- Carries the worm of a prosthetic elbow and takes its drive from the motor's gear.
- Datum: z = 0 at the motor end, along the shaft's axis.
- Motor gear: 18 teeth, module 0.6, 3.5 mm wide from z = 0, on a parallel axis 10.8 mm away. The ratio is 1:1.
- Bushes: 6 mm bore, at z = 4.3 to 8.8 and z = 29.8 to 34.3.
- Worm: 6 mm bore, z = 13.35 to 25.25, held by a 1.5 mm cross pin at z = 14.85. Thrust bearings at both its ends take the axial load.
- Fitting: bushes, bearings and worm are already in place, and the shaft enters from the motor end.
- Worst load, when the overload clutch slips: 790 N along the axis at 6 mm radius and 290 N sideways, both at mid-worm. Motor torque is up to 0.9 N m.
- Greased. 400 a year.

Since the shaft slides in through everything else, it must be plain from the gear to the far end. I turn it to 5.97 mm with a 0.5 mm chamfer to find the bores. The gear is cut in one piece with it at the motor end: 18 teeth, 12 mm over the tips. That saves a joint which would have to carry 0.9 N m on a 6 mm shaft.

The bushes' centres are 25.5 mm apart. The tilting load, 790 N × 6 mm, and half the sideways load put up to 330 N on one bush. That bends the shaft with 2.7 N m at the pin hole, where 12 mm³ of section modulus is left: about 230 MPa.

Case-hardening steel 16MnCr5 carries that in its core and gives the teeth and journals a hard skin. The pin hole is drilled before hardening.

CAD program (CadQuery, mm):

```python
"""Worm shaft. Its motor end, z = 0 in the brief, lies at z = 45.7 here."""

from math import acos, cos, degrees, pi, radians, sin, tan
import cadquery as cq


def polar(radius, angle):
    return radius * cos(radians(angle)), radius * sin(radians(angle))


BACKLASH = 0.08

ELBOW_HEIGHT = 65
MOTOR_PLATE_Z = 43
SPUR_MODULE, SPUR_TEETH, SPUR_W = 0.6, 18, 3.5
MOTOR_PLATE_T = 2.5
FRAME_TOP = 80
FRAME_Z = MOTOR_PLATE_Z + MOTOR_PLATE_T
WORM_SHAFT_D = 6
WORM_LENGTH = 12
WORM_PLAY = 0.05
WORM_SPAN = [ELBOW_HEIGHT + side * (WORM_LENGTH / 2 - WORM_PLAY) for side in (-1, 1)]
WORM_PIN_D, WORM_PIN_Z = 1.5, WORM_SPAN[0] + 1.5
SPUR_Z = FRAME_Z + 0.2


def involute(plane, module, count):
    """A 20 degree gear's outline, with a tooth on x."""
    pitch, pressure = module * count / 2, radians(20)
    base, root, tip = pitch * cos(pressure), pitch - module * 1.25, pitch + module

    def half(r):
        angle = acos(min(base / r, 1))
        return degrees(pi / 2 / count - BACKLASH / 2 / pitch + tan(pressure) - pressure - tan(angle) + angle)

    low = max(base, root)
    middle = (2 * low + tip) / 3
    gear = plane.moveTo(*polar(root, -half(low)))
    for a in (360 * k / count for k in range(count)):
        gear = (
            gear.lineTo(*polar(low, a - half(low)))
            .threePointArc(polar(middle, a - half(middle)), polar(tip, a - half(tip)))
            .threePointArc(polar(tip, a), polar(tip, a + half(tip)))
            .threePointArc(polar(middle, a + half(middle)), polar(low, a + half(low)))
            .lineTo(*polar(root, a + half(low)))
            .threePointArc(polar(root, a + 180 / count), polar(root, a + 360 / count - half(low)))
        )
    return gear.close()


spur = involute(cq.Workplane("XY", origin=(0, 0, SPUR_Z)), SPUR_MODULE, SPUR_TEETH).extrude(SPUR_W)

shaft = (
    cq.Workplane("XY", origin=(0, 0, SPUR_Z + SPUR_W))
    .circle((WORM_SHAFT_D - 0.03) / 2)
    .extrude(FRAME_TOP - SPUR_Z - SPUR_W)
    .faces(">Z")
    .chamfer(0.5)
)

pin_hole = (
    cq.Workplane("YZ", origin=(0, 0, WORM_PIN_Z))
    .circle(WORM_PIN_D / 2)
    .extrude(WORM_SHAFT_D, both=True)
)

result = spur.union(shaft).cut(pin_hole)
```
